Design the fixed frame of a blimp's tail drive. It carries the steering hinge and its servo.

Datum: the steering axis (vertical), at spoke level; x aft, y right, z up.

- Base: flat plastic floor at x -29.5, radius 46, centred at z 17.
- Four carbon spokes, 3 mm, at x -21.9, run right, up, left and down. Inner ends at 20.9, 39, 20.9 and 5 from the axis.
- Yoke on the axis: a knuckle with bearings, 18.8 over their flanges, inner rings 4 mm outside. A 3 mm pin with clips 26.5 apart. The yoke's stop disc, 11.5 radius and 3 thick, has a gap facing forward that lets a 7.6 mm wide stop swing 40° each way.
- Servo: case 23 × 12, x -6 to 6, y 21 to 44, output down at y 38. Lugs rest at z -2, screws at y 18.5 and 46.5. It must go in from aft.

The pushrod pulls 39 N between servo and yoke, at x 16, z -16.5. Thirty a year; very light.

The pushrod's pull runs in a closed loop from servo to hinge, so both belong on one piece and the hull feels only the reaction of the swinging tail. Sintered PA12 makes cross, fork and servo seat together, with walls where the loads run.

- A cross with feet 6 mm wide and 1.1 mm webs stands on the floor. Each arm ends in a spoke socket 16 mm deep, with 0.3 mm for glue.
- The fork's ears are 2.8 mm thick and 26 mm over their outsides, which leaves 0.25 mm to each clip. Small cones on their insides face the bearings' inner rings only, so nothing rubs on the outer ones.
- The fork's bridge is 7.6 mm wide and is itself the stop in the disc's gap.
- A wall takes the 39 N to the fork, round the sweep of the disc. Beside the servo it is one with the seat's back, 3.6 mm thick; at the fork it is 3 mm.
- The servo's seat is open aft, with 0.3 mm round the case and a thick back opposite the opening.

Both ears are reamed in one pass, so that the pin runs true.

The model, in CadQuery:

```python
"""Tail frame. A cross on the floor of the cup, with the sockets of the spokes, the steering fork and the seat of the steering servo."""

import math
import cadquery as cq

HULL = [(240, 260, 172), (300, 273, 203), (375, 288, 233), (465, 300, 261), (590, 313, 290), (740, 324, 314), (920, 335, 334),
        (1130, 344, 344), (1370, 347, 335), (1630, 349, 307), (1900, 356, 264), (2190, 346, 223), (2430, 319, 184), (2625, 281, 148)]
FILM = 0.06
BOND = 0.05  # layer of polyurethane adhesive under whatever is stuck to the film; it peels at 2 N/mm
WALL = 0.9
SERVO_FROM = -17
SERVO_TO = 6
SERVO_WIDE = 12
SERVO_HOLES = (-19.5, 8.5)
TAB_UNDER = -7
TAIL_SERVO_HIGH = 26
PILOT = 1.7
SERVO_PLAY, GLUE_PLAY = 0.3, 0.3  # round a servo's case; across whatever is glued into a sintered socket
TAIL_X = 2655
TAIL_Z = 264
LINK = 38
PIN_D = 3
BEARING_FLANGE = (7.2, 0.6)
RACE_D = 4
KNUCKLE = 8.8
EAR_IN = 10.2
EAR_OUT = 13
EAR_R = 5
END_PLAY = 0.25
BRIDGE_FROM, BRIDGE_HALF, LUG_R, SEAT, SEAT_THICK, SEAT_DEEP, SEAT_BACK = 7, 3.8, 11.5, -2, 5, 9.5, 3.6
FORMED = 0.25  # wall of the cup
CUP_Z = HULL[-1][1] - TAIL_Z
CUP_X = HULL[-1][0] + FILM + 0.15 - TAIL_X
FOOT_X, WEB = CUP_X + FORMED + 0.15, 1.1
SPOKE_D = 3
SPOKE_LONG = 115
SPOKE_GRIP = 16
SPOKE_HIGH = 8
SOCKET_D = 5.6
ANCHOR_R = 132
ANCHOR_GRIP = 10
ANCHOR_X = HULL[-1][0] + FILM + BOND - TAIL_X
SPOKE_X = ANCHOR_X + SPOKE_HIGH
ANCHOR_REACHES = [CUP_Z * up + math.sqrt(ANCHOR_R ** 2 - CUP_Z ** 2 * (1 - up * up)) for up in (0, 1, 0, -1)]  # right, up, left, down
SPOKE_STARTS = [reach + ANCHOR_GRIP / 2 - SPOKE_LONG for reach in ANCHOR_REACHES]


def block(x0, x1, y0, y1, z0, z1):
    return cq.Solid.makeBox(x1 - x0, y1 - y0, z1 - z0, cq.Vector(x0, y0, z0))


def rod(d, start, direction, length):
    return cq.Solid.makeCylinder(d / 2, length, cq.Vector(*start), cq.Vector(*direction))


def lead_in(d, mouth, inward):
    return cq.Solid.makeCone(d / 2 + 0.3, d / 2, 0.3, cq.Vector(*mouth), cq.Vector(*inward))


def ear_bosses():
    """Cones on the inside of a fork about z, which bear on the inner rings only."""
    reach = KNUCKLE + BEARING_FLANGE[1] + END_PLAY
    return [cq.Solid.makeCone(3, RACE_D / 2, EAR_IN - reach, cq.Vector(0, 0, end * EAR_IN), cq.Vector(0, 0, -end)) for end in (-1, 1)]


def pin_hole():
    return [rod(PIN_D, (0, 0, -EAR_OUT), (0, 0, 1), 2 * EAR_OUT), *(lead_in(PIN_D, (0, 0, end * EAR_OUT), (0, 0, -end)) for end in (-1, 1))]


def socket_hole(d, deep):
    """For a glued carbon tube that stands on z = 0."""
    return [rod(d + GLUE_PLAY, (0, 0, 0), (0, 0, 1), deep), lead_in(d + GLUE_PLAY, (0, 0, deep), (0, 0, -1))]


def servo_seat(mouth):
    """A cradle for the servo's case, in the servo's own axes; it deepens toward the hinge, and has a thick back opposite its mouth."""
    near, far = SERVO_HOLES[0] - 3, SERVO_HOLES[1] + 3
    cradle = (
        cq.Workplane("XY", origin=((SERVO_FROM + SERVO_TO) / 2, -mouth * SEAT_BACK / 2, TAB_UNDER))
        .rect(SERVO_TO - SERVO_FROM + 4.4, SERVO_WIDE + 2 * SERVO_PLAY + SEAT_BACK)
        .extrude(-SEAT_DEEP)
        .edges("|Z").fillet(2)
    )
    tabs = (
        cq.Workplane("XY", origin=(0, 0, TAB_UNDER))
        .polyline([(near, -4), (SERVO_FROM - 1, -7.5), (SERVO_TO + 1, -5), (far, -3), (far, 3), (SERVO_TO + 1, 5), (SERVO_FROM - 1, 7.5), (near, 4)])
        .close()
        .extrude(-SEAT_DEEP)
    )
    slope = (
        cq.Workplane("XZ")
        .polyline([(SERVO_FROM, TAB_UNDER - SEAT_DEEP), (SERVO_TO, TAB_UNDER - SEAT_THICK), (far, TAB_UNDER - SEAT_THICK), (far, TAB_UNDER - SEAT_DEEP)])
        .close()
        .extrude(SERVO_WIDE, both=True)
    )
    return cradle.union(tabs).cut(slope)


def servo_window(mouth):
    """Open on that side of the servo's own y: the servo slides in sideways. Its output points down, so its lead stays clear above the seat."""
    return [block(SERVO_FROM - SERVO_PLAY, SERVO_TO + SERVO_PLAY, *sorted((-mouth * (SERVO_WIDE / 2 + SERVO_PLAY), mouth * SERVO_WIDE)), -TAIL_SERVO_HIGH, 0),
            *(rod(PILOT, (x, 0, TAB_UNDER), (0, 0, -1), SEAT_DEEP) for x in SERVO_HOLES)]


STEER_SERVO = cq.Location(cq.Plane((0, LINK, SEAT + TAB_UNDER), (0, 1, 0), (0, 0, -1)))
STEER_MOUTH = 1


def spoke_place(quarter):
    """At the floor of a socket in the frame; z runs outward."""
    return cq.Location((0, 0, 0), (1, 0, 0), 90 * quarter) * cq.Location(cq.Plane((SPOKE_X, SPOKE_STARTS[quarter], 0), (1, 0, 0), (0, 1, 0)))


back, side, near, far = -LUG_R - 1, -SERVO_WIDE / 2 - 1, LINK + SERVO_HOLES[0] - 2.5, LINK + SERVO_TO

part = (
    cq.Workplane("XY", origin=(0, 0, EAR_IN))
    .circle(EAR_R)
    .extrude(EAR_OUT - EAR_IN)
    .polyline([(0, -EAR_R), (0, EAR_R), (-LUG_R - 4, BRIDGE_HALF), (-LUG_R - 4, -BRIDGE_HALF)])
    .close()
    .extrude(EAR_OUT - EAR_IN)
    .mirror("XY", union=True)
)
for piece in [block(-BRIDGE_FROM - 2, -BRIDGE_FROM, -BRIDGE_HALF, BRIDGE_HALF, -EAR_OUT, EAR_OUT),
              block(-LUG_R - 3, -BRIDGE_FROM, -BRIDGE_HALF, BRIDGE_HALF, -2, 2),
              block(-LUG_R - 3, -BRIDGE_FROM, -WEB / 2, WEB / 2, -EAR_OUT, EAR_OUT), *ear_bosses()]:
    part = part.union(piece)

for quarter, start in enumerate(SPOKE_STARTS):
    end = start + SPOKE_GRIP
    top = [(side - 1, LINK - 8), (side - 1, near), (back, 6)] if quarter == 0 else [(SPOKE_X + 1, end - 3), (back - 1, EAR_OUT if quarter % 2 else BRIDGE_HALF)]
    arm = (
        cq.Workplane("XY")
        .polyline([(FOOT_X, 0), (FOOT_X, end), (SPOKE_X + 1, end), *top, (back, 0)])
        .close()
        .extrude(WEB / 2, both=True)
        .union(block(FOOT_X, FOOT_X + WALL, 0, end, -3, 3))
        .union(rod(3.6, (SPOKE_X, 0, 0), (0, 1, 0), start))
        .rotate((0, 0, 0), (1, 0, 0), 90 * quarter)
        .union(rod(SOCKET_D, (0, 0, -2), (0, 0, 1), SPOKE_GRIP + 2).moved(spoke_place(quarter)))
    )
    part = part.union(arm)

# A wall takes the pushrod's pull from the servo to the fork, round the sweep of the stop lugs.
wall = (
    cq.Workplane("XY", origin=(0, 0, -EAR_OUT))
    .polyline([(back, -BRIDGE_HALF), (back, 4.5), (-2, near), (side, near + 5), (side, far), (side - 2.4, far), (side - 2.4, near), (back - 3, 6), (back - 3, -BRIDGE_HALF)])
    .close()
    .extrude(2 * EAR_OUT)
)
outline = (
    cq.Workplane("YZ")
    .polyline([(-BRIDGE_HALF, -EAR_OUT), (BRIDGE_HALF, -EAR_OUT), (near, SEAT), (far, SEAT), (far, SEAT + SEAT_THICK), (near + 5, SEAT + SEAT_DEEP), (0, EAR_OUT), (-BRIDGE_HALF, EAR_OUT)])
    .close()
    .extrude(FOOT_X)
)
part = part.union(wall.intersect(outline)).union(servo_seat(STEER_MOUTH).val().moved(STEER_SERVO))

for hole in [*pin_hole(), *(cut.moved(STEER_SERVO) for cut in servo_window(STEER_MOUTH)),
             *(cut.moved(spoke_place(quarter)) for quarter in range(4) for cut in socket_hole(SPOKE_D, SPOKE_GRIP))]:
    part = part.cut(hole)

result = part
```
